A patient's bed swings 2.85 degrees each way about a vertical pivot near its foot. Further along, its anodised underside passes over the top edges of two upright steel blades, each 12.7 mm thick, 6.4 mm below it. The blades end 805 mm from the pivot. We need something on each blade that the bed can slide on, without grease and without marking it. With the heaviest patient each blade takes up to 1,350 N. Thirty a year, easy to replace.

The bed rubs about 39 mm each way at this distance, dry, so the pad is acetal: it slides on anodised aluminium without grease and is softer than the coating. It is laser-cut from 6.35 mm sheet. Such sheet comes up to about 0.6 mm over its nominal thickness, so the pad's underside is then milled to 6.35 mm, +0 / -0.05, which fills the 6.4 mm gap to within 0.1. That play lets the bed go on freely; its overhang then settles on the pads.

It measures 16 × 50 mm and sits close to the blade's end, 778 mm from the pivot, where the bed's overhang is shortest. The pad is 1.65 mm wider than the blade on each side, so the bed never meets the steel edge. Corners of 3 mm radius don't catch.

Two M4 countersunk screws, 26 mm apart, hold it. Their heads lie 1 mm under the surface, which is the wear that it can take before metal shows. Less the countersinks, about 600 mm² bears: 1,350 / 600 is 2.3 MPa, low for acetal.

The part in OpenSCAD (millimetres):

```openscad
// Bed pad.

$fn = 96;

IN_QUARTER = 6.35;
PAD_WIDTH = 16;
PAD_LENGTH = 50;
PAD_CORNER = 3;
PAD_SCREW_Y = 13;
SCREW_HOLE = 4.5;
SINK_R1 = 2;
SINK_R2 = 5.5;
SINK_DEPTH = 3.5;
SIDES = [1, -1];
eps = 0.01;

module rounded_block(width, length, height, corner) {
    linear_extrude(height)
        offset(r = corner)
            square([width - 2 * corner, length - 2 * corner], center = true);
}

module countersunk_hole() {
    translate([0, 0, -eps])
        cylinder(d = SCREW_HOLE, h = IN_QUARTER + 2 * eps);
    // The 45 degree cone runs on past the top face.
    translate([0, 0, IN_QUARTER - SINK_DEPTH])
        cylinder(r1 = SINK_R1, r2 = SINK_R2 + eps, h = SINK_DEPTH + eps);
}

module bed_pad() {
    difference() {
        rounded_block(PAD_WIDTH, PAD_LENGTH, IN_QUARTER, PAD_CORNER);
        for (s = SIDES)
            translate([0, s * PAD_SCREW_Y, 0])
                countersunk_hole();
    }
}

bed_pad();
```
